- This member carries a drone's motor out from the hub and its wires inside. It serves the arms whose rotor turns anticlockwise from above: four a craft, 800 a year.
- Datum: the fold hinge's position along the arm; x outward, z up.
- Inner end: a fitting bored 30.1 mm holds it from x = -2 to x = 28, where it is bonded in, with a horizontal M3 cross bolt at x = 11.
- Outer end: a clamp for 30 mm diameter grips it from x = 319 to a stop at x = 343. A 3 mm peg in the clamp's underside, at x = 331, sets the motor's angle about the arm.
- The motor's shaft must lean 3 degrees sideways, its top towards the clockwise side seen from above.
- Three 2.8 mm wires run through.
- Thrust is 26 N at x = 371. The end should move less than 1 mm.
- Dry weather; some arms need a bright colour for orientation.

Both neighbours grip a 30 mm round, and the wires need a hollow, so a plain drawn tube does the whole job. It is 6061-T6, sawn to 345 mm, drilled and anodised, which also gives the colour.

The wall is 0.8 mm. At the inner fitting's mouth the moment is 26 N x 343 mm = 8.9 N m; over 522 mm³ that is only 17 MPa. Stiffness is the closer limit, and the end bends about 0.65 mm. That counts on the bond in the inner fitting: left dry, the bore's 0.1 mm of play over 30 mm would let the motor swing another 0.1 / 30 x 343 = 1.1 mm.

The cross bolt's 3.2 mm holes are horizontal, at mid-height, where upward bending stresses the tube least.

The 3 mm peg hole goes through the lower wall only and is drilled 3 degrees round from the bottom. It sets the rotor's lean without any adjustment, and it makes this tube handed.

CAD program (CadQuery, mm):

```python
"""Arm tube CCW."""

import cadquery as cq

M3_CLOSE = 3.2
CANT = 3
MOTOR_X = 371  # along the arm from the fold pin
ARM_D, ARM_WALL, ARM_START = 30, 0.8, -2
SLEEVE_BOLT_X = 11
TUBE_STOP = -28
CLOCK_X, CLOCK_PIN = -40, 3  # the pin fits a hole that is drilled at the cant of the tube's hand
ARM_L = MOTOR_X + TUBE_STOP - ARM_START
hand = 1

tube = (
    cq.Workplane("YZ", origin=(ARM_START, 0, 0))
    .circle(ARM_D / 2)
    .circle(ARM_D / 2 - ARM_WALL)
    .extrude(ARM_L)
)

sleeve_bolt = (
    cq.Workplane("XZ", origin=(SLEEVE_BOLT_X, 0, 0))
    .circle(M3_CLOSE / 2)
    .extrude(ARM_D, both=True)
)

clock_pin = (
    cq.Workplane("XY")
    .circle(CLOCK_PIN / 2)
    .extrude(-ARM_D)
    .rotate((0, 0, 0), (1, 0, 0), hand * CANT)
    .translate((MOTOR_X + CLOCK_X, 0, 0))
)

result = tube.cut(sleeve_bolt).cut(clock_pin)
```
